Fitters turn a small steel cross bar with their fingers, often with oil on them. Each end of the bar needs a soft cover.

- The bar is 6.9 mm in diameter with a 0.5 mm chamfer at its end.
- A groove 6.1 mm in diameter and 2 mm wide is centred 6 mm from the end.
- The cover is pushed on by hand, without glue, and must not turn or creep off in use.
- It takes up to 80 N sideways from a finger.
- It should cover at least 15 mm of the bar and be no thicker than 12 mm.
- Two go on each tool, so 20,000 a year.

A stretched sleeve resists turning, and a snap bead stops it from creeping off. One soft moulding does both.

The bore is about 6.6 mm, 0.3 mm under the bar. Even at the mouth, where draft opens it, it stays below 6.9 mm, so it grips along its whole length. Inside, a bead matches the bar's groove, 6 mm from the bottom of the bore. Going on, it stretches from 6.1 to 6.9 mm, about 13 percent, which TPE recovers from. The same stretch lets it be stripped off the mould's core pin, so the mould needs no moving core.

The cap is 19 mm long and covers 17.3 mm of bar. It is 10.4 mm across. The side wall is about 1.8 mm thick and the end wall 1.7 mm, so that they cool at much the same rate. The closed end is rounded at 3.5 mm for the fingers, and 0.6 degrees of draft helps it out of the mould.

The part in OpenSCAD (millimetres):

```openscad
/* End cap. */

$fn = 96;

BAR_D = 6.9;
// a groove near each end of the bar takes a bead in the cap
RING_D = 6.1;
RING_W = 2;
RING_AT = 6;
CAP_D = 10.4;
CAP_L = 19;
CAP_WALL = 1.7;
CAP_R = 3.5;
CAP_GRIP = 0.3;

function xy(corner) = [corner[0], corner[1]];
function unit(v) = v / norm(v);

// The arc of a radius that rounds corner p between its neighbours a and b.
function fillet(a, p, b, radius) =
    let (
        u = unit(a - p),
        v = unit(b - p),
        half = acos(u * v) / 2,
        centre = p + unit(u + v) * radius / sin(half),
        from = p + u * radius / tan(half) - centre,
        start = atan2(from[1], from[0]),
        sweep = (180 - 2 * half) * sign(cross(p - a, b - p)),
        steps = ceil($fn / 4)
    )
    [for (i = [0 : steps])
        let (angle = start + sweep * i / steps)
        centre + radius * [cos(angle), sin(angle)]];

// An outline through corners [x, y] or [x, y, radius].
module rounded(corners) {
    n = len(corners);
    polygon([for (i = [0 : n - 1])
        each len(corners[i]) == 3
            ? fillet(xy(corners[(i + n - 1) % n]), xy(corners[i]),
                     xy(corners[(i + 1) % n]), corners[i][2])
            : [corners[i]]]);
}

// A round piece about z, from the corners [r, z] of its half section.
module revolved(section) {
    rotate_extrude() rounded(section);
}

depth = CAP_L - CAP_WALL;
bore = (BAR_D - CAP_GRIP) / 2;
draft = tan(0.6);
bead = [for (p = [[bore, 0.5], [RING_D / 2, 0.25], [RING_D / 2, -0.25], [bore, -0.5]])
    [p[0], depth - RING_AT + p[1] * RING_W]];

revolved([
    [bore + (depth - RING_AT) * draft, 0],
    [CAP_D / 2, 0],
    [CAP_D / 2 - CAP_L * draft, CAP_L, CAP_R],
    [0, CAP_L],
    [0, depth],
    [bore - RING_AT * draft, depth, 0.5],
    each bead
]);
```
